- Leads the air of one roof-level fan to the slots in a cabinet's side wall, so that warm air cannot turn back inside.
- Datum: the fan's axis, and the wall-side face of the flat plate that carries the fan. This part lies against that face.
- Fan: 115 mm bore. Four M4 screws on a 105 mm square come through the plate and need threads here.
- Side wall: inner face 43.5 mm from the datum face.
- Slots: upright, 2.5 × 38 mm, 35 columns at 10 mm pitch in four rows. The field is 167 mm high, centred on the axis, and runs from 178 mm in front of it to 164 mm behind.
- Room: a roof flange 86 mm above the axis; uprights 164 mm in front and behind. The part goes in from inside the cabinet, past a plate whose face is 155.7 mm behind the axis.
- Air: about 110 m³/h, up to 55 °C.
- Two per cabinet, 1,200 a year.

This is a shallow tray of 1.52 mm galvanised sheet, open toward the wall. Laser cutting and folding suit 1,200 a year without a tool.

The four rims are 43.2 mm deep and stop 0.3 mm short of the wall. That gap leaks over 2 × (310 + 171) × 0.3 = 290 mm², against some 11,200 mm² of slots inside, so it needs no seal. At the corners the rims run on past their bends until less than 0.5 mm stays open.

The height of 171 mm leaves 168 inside, just over the 167 mm slot field, and ends 0.5 mm under the roof flange. The length of 310 mm keeps the part in front of the plate behind it, with 0.7 mm to spare, so it can go in and come out past that plate. Thirty of the 35 slot columns then lie fully inside. I accept the loss, as the air leaves at only 0.031 / 0.0112 = 2.8 m/s. But four of the other five columns, three in front and one behind, would open into the cabinet beside the part. Through their 4 × 4 × 94 = 1,500 mm², five times the rims' gap, the fan could draw some of the warm air back in. So I ask the wall's designer to leave these four out of both side walls. That keeps 31 columns, from 147 mm in front of the axis to 153 mm behind, and the rearmost ends under the rim.

The face has a 115 mm opening to match the fan, and four 5.4 mm holes for pressed-in M4 nuts, because nobody can hold a nut in there once it is fitted.

CAD program (OpenSCAD, mm):

```openscad
/* Plenum. Its four rims reach the side wall, so that the fan's air can only leave by the slots */

$fn = 96;

SKIN = 1.52;
CLINCH_HOLE = 5.4;  // M4
WIDTH = 800;
INNER_X = WIDTH / 2 - SKIN;
RACK_X = 355;  // half the clear opening
DOOR_EAR = 1.2;
FAN_PITCH = 105;
FAN_BORE = 115;
PLENUM_L = 310;  // passes in front of the plate behind it
PLENUM_H = 171;
PLENUM_DEEP = INNER_X - RACK_X - 0.3;  // stops 0.3 short of the wall

eps = 0.01;

function arc(x, y, r, start, end, steps = $fn / 4) = [
    for (i = [0 : steps])
        let (a = start + (end - start) * i / steps)
        [x + r * cos(a), y + r * sin(a)]
];

// The web with a square bend and a leg at both sides; w and height are outside sizes.
module channel_section(w, height, t) {
    u = w / 2 - 2 * t;
    polygon(concat(
        [[-w / 2, -height]],
        arc(-u, -2 * t, 2 * t, 180, 90),
        arc(u, -2 * t, 2 * t, 90, 0),
        [[w / 2, -height], [w / 2 - t, -height]],
        arc(u, -2 * t, t, 0, 90),
        arc(-u, -2 * t, t, 90, 180),
        [[-w / 2 + t, -height]]
    ));
}

// A channel along y; ears widen the legs at both ends.
module channel(w, length, height, t, ears = 0) {
    rotate([90, 0, 0]) {
        linear_extrude(length, center = true)
            channel_section(w, height, t);
        linear_extrude(length + 2 * ears, center = true)
            for (side = [0, 1])
                mirror([side, 0])
                    translate([w / 2 - t, -height])
                        square([t, height - 2 * t]);
    }
}

// A sheet with its outer face on z = 0 and four flanges down; the sizes are outside ones.
module pan(l, w, height, t, ears = 0) {
    channel(l, w - 4 * t, height, t, ears);
    rotate([0, 0, 90])
        channel(w, l - 4 * t, height, t, ears);
}

module hole(d) {
    translate([0, 0, -SKIN - eps])
        cylinder(d = d, h = SKIN + 2 * eps);
}

difference() {
    pan(PLENUM_L, PLENUM_H, PLENUM_DEEP, SKIN, ears = DOOR_EAR);
    hole(FAN_BORE, $fn = 192);
    for (x = [-1, 1], y = [-1, 1])
        translate([x * FAN_PITCH / 2, y * FAN_PITCH / 2, 0])
            hole(CLINCH_HOLE);
}
```
